At each side of a prosthetic hand's wrist, an ear on the forearm piece lies inside a lug on the palm. A pin joins them, pushed outward from the arm's side, and a snap-on cap holds it. Distances are from the ear's inner face.

- Ear: 0 to 4 mm; its hole is shaped to suit the pin, which may not stand proud toward the skin or turn.
- Lug: 4.4 to 9.9 mm, bored 6.5 mm; it swings on the pin.
- Cap: 10.1 to 15.1 mm; its hole is also shaped to suit. The catch face is at 13.6 mm, the floor of a 9 mm round recess through which the barb can be reached, and the pin's end must stay inside the cap.
- The cords press the lug rearward onto the pin's front with 40 N.
- A sideways push on the hand can pull along the pin with 25 N.
- It must be removable for service.
- 24 a year.

Because the lug bears on the pin's front, the single prong lies behind and the front stays solid. The shank is 6 mm. Where the slit begins, at the ear's outer face, a core 3.7 mm thick remains: 40 × 3.15 = 126 N mm, or about 15 MPa.

The 25 N pull decides the prong. It is 4.4 mm wide and 1.2 mm thick at the neck. The barb is loaded about 1 mm off the neck's middle, so the neck, whose outer corners are rounded, sees 5 MPa of tension and 27 of bending, 32 MPa in all. At 11 mm long it springs 0.45 mm into its catch at about 1.1 % strain.

The pin is 15 mm long and ends just inside the cap. Its 8 × 5.8 × 1.6 mm head sinks into the ear and keeps it from turning. PLA, printed solid and lying on a flat along the shank, puts the layers along the prong.

The model, in CadQuery:

```python
"""Wrist pin."""

import cadquery as cq


class Pin:
    def __init__(self, d, flat, sides, prong_l, prong_t, prong_h, slit, barb):
        self.d = d
        self.flat = flat  # from the axis
        self.sides = sides  # those with a prong
        self.prong_l = prong_l
        self.prong_t = prong_t
        self.prong_h = prong_h
        self.slit = slit
        self.barb = barb  # beyond its catch


BARB_L, BARB_LAND, END_PLAY, CATCH_L = 1.2, 0.3, 0.2, 1.7  # play behind a barb; the prong's straight neck, in which the catch lies
BARB_OUT = 0.2  # beyond the shank, so that a barb passes the running bores untouched and springs only at its catch
FIT = 0.15  # a side, round heads and slides
LEAD_IN = 0.3
LUG_T = 5.5
CUFF_WALL = 4
WRIST_GAP = 0.4
WRIST_PIN, WRIST_HEAD, WRIST_PIN_HEAD = Pin(6, 2.7, (-1,), 11, 1.6, 4.4, 0.7, 0.45), 1.6, (8, 5.8)  # the cords bear from the front, so the prong lies behind; it is stout, as a push on the palm's side pulls at its barb
CAP_WEB = 3.5
CAP_GAP = 0.2
WRIST_GRIP = CUFF_WALL + WRIST_GAP + LUG_T + CAP_GAP  # from a wrist pin's head to its cap
WRIST_PIN_L = WRIST_GRIP + CAP_WEB + END_PLAY + BARB_L


def box(x0, x1, y0, y1, z0, z1):
    return (
        cq.Workplane("XY")
        .box(abs(x1 - x0), abs(y1 - y0), abs(z1 - z0), centered=False)
        .translate((min(x0, x1), min(y0, y1), min(z0, z1)))
    )


def pin_neck(pin):
    """From a pin's axis to a prong's outside, just behind the barb."""
    return pin.d / 2 + BARB_OUT - pin.barb - FIT


def pin_blank(length, head, face, pin):
    """A pin from its head's face to -Y, before it is slit."""
    r, neck = pin.d / 2, pin_neck(pin)
    shoulder, root = BARB_L - length, pin.prong_l - length
    blank = (
        cq.Workplane("XY")
        .polyline([(0, 0), (0, -length), (r - LEAD_IN, -length), (r, LEAD_IN - length), (r, 0)])
        .close()
        .revolve(360, (0, 0, 0), (0, 1, 0))
        .cut(box(-pin.d, pin.d, 1, -length - 1, -pin.d, -pin.flat))
    )
    for side in pin.sides:
        relief = (
            cq.Workplane("XY")
            .polyline([(side * x, y) for x, y in ((r + 0.05, root), (neck, shoulder + CATCH_L), (neck, -length), (pin.d, -length), (pin.d, root))])
            .close()
            .extrude(pin.d, both=True)
        )
        blank = blank.cut(relief)
    return blank.union(box(-face[0] / 2, face[0] / 2, 0, -head, -pin.flat, face[1] - pin.flat))


length = WRIST_PIN_L
head = WRIST_HEAD
face = WRIST_PIN_HEAD
pin = WRIST_PIN

inner, crest = pin.d / 2 - pin.prong_t, pin.d / 2 + BARB_OUT
shoulder, root = BARB_L - length, pin.prong_l - length
snap = pin_blank(length, head, face, pin)
for side in pin.sides:
    slit = (
        cq.Workplane("XY")
        .center(side * (inner - pin.slit / 2), -length)
        .slot2D(2 * pin.prong_l, pin.slit, 90)
        .extrude(pin.d, both=True)
    )
    snap = snap.cut(slit).cut(box(0, side * inner, shoulder, -length - BARB_L, -pin.d, pin.d))
    # The prong's feather edges are trimmed, above and below.
    for up in (1, -1):
        snap = snap.cut(box(side * (inner - pin.slit / 2), side * pin.d, root, -length, up * pin.prong_h / 2, up * pin.d))
    # The barb is round like the bores, with a square back and a lead-in.
    barb = (
        cq.Workplane("XY")
        .polyline([(0, shoulder), (0, -length), (pin_neck(pin) - 0.1, -length), (crest, shoulder - BARB_LAND), (crest, shoulder)])
        .close()
        .revolve(360, (0, 0, 0), (0, 1, 0))
        .intersect(box(side * inner, side * pin.d, 0, -length, -pin.prong_h / 2, pin.prong_h / 2))
    )
    snap = snap.union(barb)

result = snap
```
